Please design the cross frame behind the nose of a small foam-bodied drone. It carries the camera and two lamps and stops the battery on landing. Datum: x from the centre plane, z from the ground, in mm.

The side plates' inner faces stand at x ±121; each can be mortised 6 deep between z 26 and 48. The foam floor is at z 16 and the cover's underside at z 62. A foam nose backs the frame in front.

The camera housing in front takes two 2.2 screws at x ±13, z 39, and the camera's lead must cross to the rear above it. Each lamp hood in front is centred at x ±92, z 31, with screws 13 to either side; its lamp board sits behind the frame and shines forward through it over 20 x 20. A 4 thick battery floor meets the rear face at z 16 to 20 and needs locating.

The battery presses forward with 64 N over 140 x 30. Dry interior, 400 a year.

This is a flat piece full of holes that must agree with its neighbours, so it is laser-cut from 3 mm birch plywood; the holes then do the locating.

The frame fills the body from z = 16 to 62 and is 242 mm wide, plus a 5 mm tenon at each end. The tenons are 22 mm high, which keeps it square while the glue sets.

Between the side plates the sheet bends with 64 N × 43 mm: 51 MPa at the camera's notch. That is high; the glued nose foam helps, and a drop test must prove it. The sheet's face grain must run along the 242 mm: across it, plywood this thin has less than a quarter of the strength, and the frame would break.

Two 20 mm square windows let the lamps through. Six 2.4 mm holes clear the screws. The camera's lead passes through a notch 10 mm wide and 10 mm deep in the top edge, where it can be laid in with its plug on. Two notches in the bottom edge, 24.2 mm wide and 4 mm high at x = ±45, take fingers of the battery floor.

The part in build123d (millimetres):

```python
"""Front bulkhead, drawn flat: the brief's z runs along y here, and the thickness along z, from the rear face forward."""

from build123d import *

BODY_W = 260
TOP_Z = 63  # top of the cover
PLY, THICK_PLY = 3, 4  # this frame; battery floor
SKIN = 1  # cover
PLAY = 0.2  # in the width of the notches for the battery floor's fingers
M2_CLEAR = 2.4
SIDE_T = 9
HALF_IN = BODY_W / 2 - SIDE_T
RIM_Z = TOP_Z - SKIN
TENON_ZS, TENON_L = (26, 48), 5
ARCH_X = 92
FLOOR_Z = 16
MOUNT_SCREW_X = 13
OPTIC_Z = 31
CAMERA_SCREW_Z = OPTIC_Z + 8
OPTIC_WINDOW = 20
CAMERA_WAY = (10, 10)  # notch for the camera's lead and plug: wide, deep
FINGER_X, FINGER_W = 45, 24  # of the battery floor, in this frame


def bulkhead_outline(top):
    """The outline in the brief's x and z, with a tenon at each end."""
    with BuildSketch() as outline:
        with Locations((0, (FLOOR_Z + top) / 2)):
            Rectangle(2 * HALF_IN, top - FLOOR_Z)
        with Locations((0, sum(TENON_ZS) / 2)):
            Rectangle(2 * (HALF_IN + TENON_L), TENON_ZS[1] - TENON_ZS[0])
    return outline.sketch


def mount_screws():
    """(x, z) of the screws of camera mount and lamp windows."""
    return [(x + side * MOUNT_SCREW_X, z) for x, z in ((0, CAMERA_SCREW_Z), (ARCH_X, OPTIC_Z), (-ARCH_X, OPTIC_Z)) for side in (-1, 1)]


with BuildPart() as bulkhead:
    with BuildSketch():
        add(bulkhead_outline(RIM_Z))
        with Locations((-ARCH_X, OPTIC_Z), (ARCH_X, OPTIC_Z)):
            RectangleRounded(OPTIC_WINDOW, OPTIC_WINDOW, 1, mode=Mode.SUBTRACT)
        with Locations(*mount_screws()):
            Circle(M2_CLEAR / 2, mode=Mode.SUBTRACT)
        with Locations((0, RIM_Z)):
            RectangleRounded(CAMERA_WAY[0], 2 * CAMERA_WAY[1], 3, mode=Mode.SUBTRACT)
        with Locations((-FINGER_X, FLOOR_Z), (FINGER_X, FLOOR_Z)):
            Rectangle(FINGER_W + PLAY, 2 * THICK_PLY, mode=Mode.SUBTRACT)
    extrude(amount=PLY)

result = bulkhead.part
```
